When a spraying drone is packed for transport, each of its four arms folds alongside a frame beam and needs something to hold it there. The arm is round, 41 mm across at a wear wrap, and its axis lies 65 mm outboard of the beam's side face. Take the point on that axis 138 mm from the arm's hinge as datum: the wrap runs from 40 mm on the hinge side to 18 mm on the other. The beam has two M4 threads, 8.5 mm either side of the datum and 35 mm below the axis; at the rear the whole arrangement is upside down. The arm swings in from outboard. On rough tracks it pulls away with up to 8.7 N m about the hinge, yet a hand at the motor, 618 mm from the hinge, should free it with less than 40 N. It sees sun, dust and spray. We need 4,000 a year.

Holding 8.7 N m at 138 mm means 63 N at the clip, and the arm must still snap out by hand, so the part has to be a spring. I mould it in TPU of about 64 Shore D, which flexes without cracking and is kind to the wrap.

The jaw's mouth is 39 mm high, so the 41 mm arm must spread it by 2 mm. If the jaw were 5.5 mm thick, that would take 54 N, at an estimated 27 N/mm. With a friction of 0.5 above and below, the arm resists 2 × 0.5 × 54 = 54 N, and the lip's slope adds about 4 N: 58 N at 138 mm, or 8 N m. So a 5.5 mm jaw would miss the 8.7 N m by 0.7 N m.

I therefore make the jaw 7 mm thick, and set the pocket behind it further back, so that it gains there too. Its stiffness goes with the cube of the thickness, so it doubles to about 56 N/mm, and the clip holds about 16.5 N m. That is 16.5 / 0.618 = 27 N at the motor, still under 40 N.

The clip is 28 mm wide and stays on the wrap. It is symmetrical about its middle, so one mould serves all four places. A gusseted foot reaches down to the screws, and a horn rises above the jaw. Pockets from both sides leave a 3 mm web, which saves material and cooling time. The screw holes lie across the mould's draw, so they are drilled in a jig instead of needing a slide.

The model, in build123d:

```python
"""Arm clip. A sprung jaw and an upright horn on a gusseted foot; the folded arm runs along X."""

from build123d import *

Y = Vector(0, 1, 0)
CUT = Mode.SUBTRACT
CLEAR = {3: 3.4, 4: 4.5, 5: 5.5, 6: 6.6, 8: 9}  # ISO 273 medium
DRAFT = 1


def shape(points, plane=Plane.XY, radius=0, inset=0):
    """A closed outline, with round corners or moved inward if asked."""
    with BuildSketch() as sketch:
        area = sum(a[0] * b[1] - b[0] * a[1] for a, b in zip(points, [*points[1:], points[0]]))
        Polygon(*(points if area > 0 else points[::-1]), align=None)
        if inset:
            offset(amount=-inset, kind=Kind.INTERSECTION)
        if radius:
            fillet(sketch.vertices(), radius)
    return plane * sketch.sketch


def prism(outline, plane, length, taper=0, mode=Mode.ADD):
    """An outline raised from a plane with draft; a negative length goes the other way."""
    with BuildPart() as raised:
        extrude(outline, abs(length), taper=taper)
        if length < 0:
            mirror(about=Plane.XY, mode=Mode.REPLACE)
    add(plane * raised.part, mode=mode)


def lens(outline, plane, length, taper=DRAFT, mode=Mode.ADD):
    """An outline raised both ways from a parting plane."""
    with BuildPart() as raised:
        extrude(outline, length, taper=taper)
        mirror(about=Plane.XY)
    add(plane * raised.part, mode=mode)


def hole(at, along, d, depth, **more):
    return dict(at=tuple(at), along=tuple(along), d=d, depth=depth, **more)


def drill(holes):
    for h in holes:
        r, mouth = h.get("ream", h["d"]) / 2, h.get("tap", h.get("ream", h["d"])) / 2
        profile = [(0, 0), (mouth, 0)]
        if "countersink" in h:
            profile[1:] = [(h["countersink"] / 2, 0), (mouth, h["countersink"] / 2 - mouth)]
        if "tap" in h:
            profile += [(mouth, h["tap_depth"]), (r, h["tap_depth"])]
        profile += [(r, h["depth"]), (0, h["depth"] + 0.6 * r)]
        place = Plane(h["at"], z_dir=h["along"])
        revolve(place * shape(profile, Plane.XZ), Axis(h["at"], h["along"]), mode=CUT)


BEAM_W = 30
BEAM_IN = 155
BEAM_OUT = BEAM_IN + BEAM_W
HINGE_Y = 214
ARM_OFFSET = 36  # of the tube from the hinge pin
CORNER_BACK = BEAM_OUT - HINGE_Y
CLIP_W = 28
WRAP_D = 41
CLIP_SCREWS = [(-8.5, -35), (8.5, -35)]
CLIP_BORE, CLIP_JAW, CLIP_MOUTH, CLIP_FOOT = WRAP_D / 2 + 0.05, 7, 18.5, 4  # a jaw of 5.5 would hold only 8 N m
CLIP_HORN = 37  # its tip, above the folded arm's axis
CLIP_BACK = CORNER_BACK - ARM_OFFSET
CLIP_HOLES = [hole((x, CLIP_BACK + CLIP_FOOT + 0.5, z), -Y, CLEAR[4], 6) for x, z in CLIP_SCREWS]
drilled = True

r, front = CLIP_BORE + CLIP_JAW, CLIP_BACK + CLIP_FOOT
with BuildSketch() as end_view:
    Circle(r)
    with BuildLine():
        Polyline((CLIP_BACK, -8), (CLIP_BACK, -43), (front, -43), (front, -27), (-8, -23), (0, -r + 0.6), (19, -r + 0.6), (19, 0), (-3, CLIP_BORE))
        ThreePointArc((-3, CLIP_BORE), (-9, 28), (-7, CLIP_HORN - 3))
        Line((-7, CLIP_HORN - 3), (-9, CLIP_HORN))
        ThreePointArc((-9, CLIP_HORN), (-20, CLIP_HORN - 1), (-28, CLIP_HORN - 8))
        Line((-28, CLIP_HORN - 8), (CLIP_BACK, -8))
    make_face()
    Circle(CLIP_BORE, mode=CUT)
    add(shape([(0, -CLIP_MOUTH), (12, -CLIP_MOUTH), (19, -22), (30, -22), (30, 30), (-4, 30), (-4, r + 1), (2, r - 3), (2, 0)]), mode=CUT)
    fillet(end_view.vertices().sort_by_distance((-8, r, 0))[0], 2)
with BuildPart() as part:
    lens(end_view.sketch, Plane.YZ, CLIP_W / 2, 0.6)
    lens(shape([(front - 1, -42), (front + 1, -42), (-18, -23), (front - 1, -26)]), Plane.YZ, 1.8, DRAFT)
    for s in (1, -1):
        for pocket in ([(front, -23.5), (-44, -22), (-44, 9), (front, -10)], [(-41, -21.8), (-19, -20), (-26.5, -7.5), (-26.5, 7.5), (-20, 18), (-13.5, 23), (-13, 32), (-19, 32), (-25, 27), (-41, 12)]):
            prism(shape(pocket, radius=1), Plane.YZ.offset(s * CLIP_W / 2), s * (1.5 - CLIP_W / 2), DRAFT, CUT)
    if drilled:
        drill(CLIP_HOLES)

result = part.part
```
